Drives a linear axis from a gear motor; each machine has two such axes, and 80 pinions are needed a year. Distances run from the gearhead's face along its shaft, in mm.

- Shaft: 8 in diameter, 22 long, with a flat 3 from the axis between 6 and 22.
- Rack: module 1, 20° pressure angle, 10 wide. It lies from 13 to 23 on one axis and from 14 to 24 on the other.
- The motor's mounting lets the shaft sit 9 to 11 from the rack's pitch line.
- On one axis a steel leg runs past between 7 and 12, its edge 9 from the shaft's axis.
- Thrust: up to 110 N at a stall.
- Speed: 50 mm/s; the motor is rated 110 rpm.
- Some dust gets in. The mesh should run with slight backlash.

Twenty teeth put the pitch line 10 from the shaft, in the middle of the mounting's range, and stay above the 17 at which a 20° gear begins to undercut. At 50 mm/s it turns at 48 rpm.

C45 is ample: 110 N on 9 mm of shared face gives 110 / (9 × 1 × 0.32) = 38 MPa at the tooth root. Bore, hub and tips are turned in one chucking, and the teeth are then hobbed on that bore so that they run true. They are cut 0.1 thin for backlash.

The hub is 7 long and 16 in diameter, so it clears the passing leg by 1 mm. An M4 set screw in it bears on the shaft's flat and ends below the hub's surface. The teeth are 10 wide. A small chamfer helps the bore onto the shaft.

The part in CadQuery (millimetres):

```python
"""Pinion. z runs from the hub's end, which stands 6 from the gearhead's face, toward the teeth."""

import math
import cadquery as cq


def polar(radius, angle):
    return radius * math.cos(math.radians(angle)), radius * math.sin(math.radians(angle))


MODULE, TEETH, PRESSURE_ANGLE, BACKLASH = 1, 20, 20, 0.1
PITCH_R = MODULE * TEETH / 2
TOOTH_PITCH = math.pi * MODULE
PINION_W = 10
HUB_D = 16
HUB_L = 7
LEAD_IN = 0.3
SHAFT_D = 8
SHAFT_FLAT = 3
SET_SCREW_D = 4


def pinion_teeth():
    """Involute teeth, the first on the x axis."""
    base, root, tip = PITCH_R * math.cos(math.radians(PRESSURE_ANGLE)), PITCH_R - 1.25 * MODULE, PITCH_R + MODULE
    involute = lambda r: math.tan(math.acos(base / r)) - math.acos(base / r)
    half = lambda r: math.degrees((TOOTH_PITCH / 2 - BACKLASH) / (2 * PITCH_R) + involute(PITCH_R) - involute(r))
    radii, step = [base + (tip - base) * k / 4 for k in range(5)], 360 / TEETH
    teeth = cq.Workplane("XY", origin=(0, 0, HUB_L)).moveTo(*polar(root, -half(base)))
    for a in (k * step for k in range(TEETH)):
        teeth = (
            teeth.lineTo(*polar(base, a - half(base)))
            .spline([polar(r, a - half(r)) for r in radii[1:]], includeCurrent=True)
            .threePointArc(polar(tip, a), polar(tip, a + half(tip)))
            .spline([polar(r, a + half(r)) for r in radii[-2::-1]], includeCurrent=True)
            .lineTo(*polar(root, a + half(base)))
            .threePointArc(polar(root, a + step / 2), polar(root, a + step - half(base)))
        )
    return teeth.close().extrude(PINION_W)


set_screw = (
    cq.Workplane("YZ", origin=(HUB_D / 2, 0, HUB_L / 2))
    .circle(SET_SCREW_D / 2)
    .extrude(-(HUB_D / 2 - SHAFT_FLAT))
)

pinion = (
    cq.Workplane("XY")
    .circle(HUB_D / 2)
    .extrude(HUB_L)
    .union(pinion_teeth())
    .faces("<Z")
    .workplane(origin=(0, 0, 0))
    .hole(SHAFT_D)
    .faces("<Z")
    .edges(cq.selectors.RadiusNthSelector(0))
    .chamfer(LEAD_IN)
    .cut(set_screw)
)

result = pinion
```
